The large blue stone of a forehead pendant needs a holder, 2,000 a year. The stone is an oval sodalite cabochon, 12 mm wide, 16 mm long and 4.0 mm high. Its back is flat with a 0.3 mm bevel, and its size varies by 0.2 mm.

Measure from the centre of the stone's back. Two wire loops are brazed to the holder's outside, one at each end of the long axis, both centred 0.8 mm in front of the back. They carry everything that hangs below, with a snag load of 5 N.

The pendant is already too heavy, so each tenth of a gram counts. The wall should stand at least a third of the stone's height so that the stone looks held. The stone goes in last, without hand setting. Our castings need 1 mm in free walls and floors. The part rests on the forehead and meets sweat.

Mass decides the process. Cast at 1 mm, the floor and wall would weigh about 1.2 g more than in 0.5 mm sheet, so the holder is a cup drawn from C260 brass. An oval blank is laser-cut, drawn, restruck to its corner radius and trimmed.

The inside is 12.4 × 16.4 mm, which leaves 0.2 mm all round for the spread in the stone. The wall stands 1.5 mm above the floor, or 37.5% of the stone's height. The inside corner has a radius of 0.5 mm, which the sheet can follow and which the centred stone's bevel clears, so the stone sits flat.

The closed floor gives glue the whole back of the stone to hold and keeps the stone off the skin. The outside, 13.4 × 17.4 mm, is a plain oval whose ends take the two loops.

The part in CadQuery (millimetres):

```python
"""Bezel. The origin lies 0.8 mm in front of the centre of the stone's back, level with the loops' centres; +z is the front."""

import cadquery as cq

BLUE = (12, 16, 4.0)
BLUE_ROOM = 0.2
SHEET, BEZEL_SEAT_Z, BEZEL_DEPTH, BEZEL_CORNER_R = 0.5, -0.8, 1.5, 0.5


def bezel_form(grow, depth):
    """The room in the bezel, grown all round."""
    return (
        cq.Workplane("XY")
        .workplane(offset=BEZEL_SEAT_Z - grow)
        .ellipse(BLUE[0] / 2 + BLUE_ROOM + grow, BLUE[1] / 2 + BLUE_ROOM + grow)
        .extrude(depth + grow)
        .edges("<Z")
        .fillet(BEZEL_CORNER_R + grow)
    )


bezel = bezel_form(SHEET, BEZEL_DEPTH).cut(bezel_form(0, BEZEL_DEPTH))

result = bezel
```
